A 750 W pump motor is cooled by air blown down its finned sides, and this fan on the upper shaft end has to supply it. The shaft turns at 3,440 rpm, but it may run backwards at the first start if two supply wires are swapped.

Heights count from the shoulder on which the fan sits. The shaft above it is 12 mm, with one flat 5 mm from the axis, and ends at 14 mm. A circlip's lower face is at 10.1 mm.

A cowl of 139.4 mm bore surrounds the fan. Air enters through its grille, whose inside is at 25.7 mm; beyond a radius of 53 mm the roof slopes down to 21.2 mm. The air leaves downwards along the motor's wall, which is 118 mm across with fins outside that. A rubber seal ring ends 0.5 mm below the shoulder. Drops of coolant may get in. Production is 6,000 a year.

The fan is moulded in PA6-GF30, which is light and doesn't rust. A disc of 114 mm closes its underside. Air drawn in from the grille is thrown outwards over the rim, and goes down through the 12.7 mm gap to the cowl, straight on to the fins.

Nine straight radial blades stand on the disc. They blow the same way in either direction of rotation, and they draw straight out of the mould. They are 2 mm thick at the foot and thin to 1.5 mm at the top for draft. At 19 mm high, the fan stays 6.7 mm under the grille.

The hub is 10 mm high, so it has 0.1 mm of play under the circlip. Its hole is 11.91 mm, a light press on the 12 mm shaft, and the flat carries the torque. A moulded hole has draft and would grip at one end only, so I broach it parallel.

The model, in CadQuery:

```python
"""Fan."""

import cadquery as cq

GRIP = 0.09
FAN_SEAT_D = 12
FAN_FLAT = 5
FAN_HUB_H = 10
FAN_R, FAN_H, FAN_WALL, FAN_BLADES = 57, 19, 2, 9


def fan_hole():
    flat = (
        cq.Workplane("XY")
        .center(0, FAN_FLAT + 1)
        .rect(FAN_SEAT_D, 2)
        .extrude(FAN_HUB_H)
    )
    return (
        cq.Workplane("XY")
        .circle((FAN_SEAT_D - GRIP) / 2)
        .extrude(FAN_HUB_H)
        .cut(flat)
    )


disc = cq.Workplane(obj=cq.Solid.makeCone(FAN_R, FAN_R - 0.1, FAN_WALL))
hub = cq.Workplane(
    obj=cq.Solid.makeCone(FAN_SEAT_D / 2 + 2.6, FAN_SEAT_D / 2 + 2.3, FAN_HUB_H)
)
blades = (
    cq.Workplane("XY")
    .polarArray(FAN_R - 20, 0, 360, FAN_BLADES)
    .rect(38, FAN_WALL)
    .extrude(FAN_H, taper=0.75)
)

fan = disc.union(hub).union(blades).cut(fan_hole())

result = fan
```
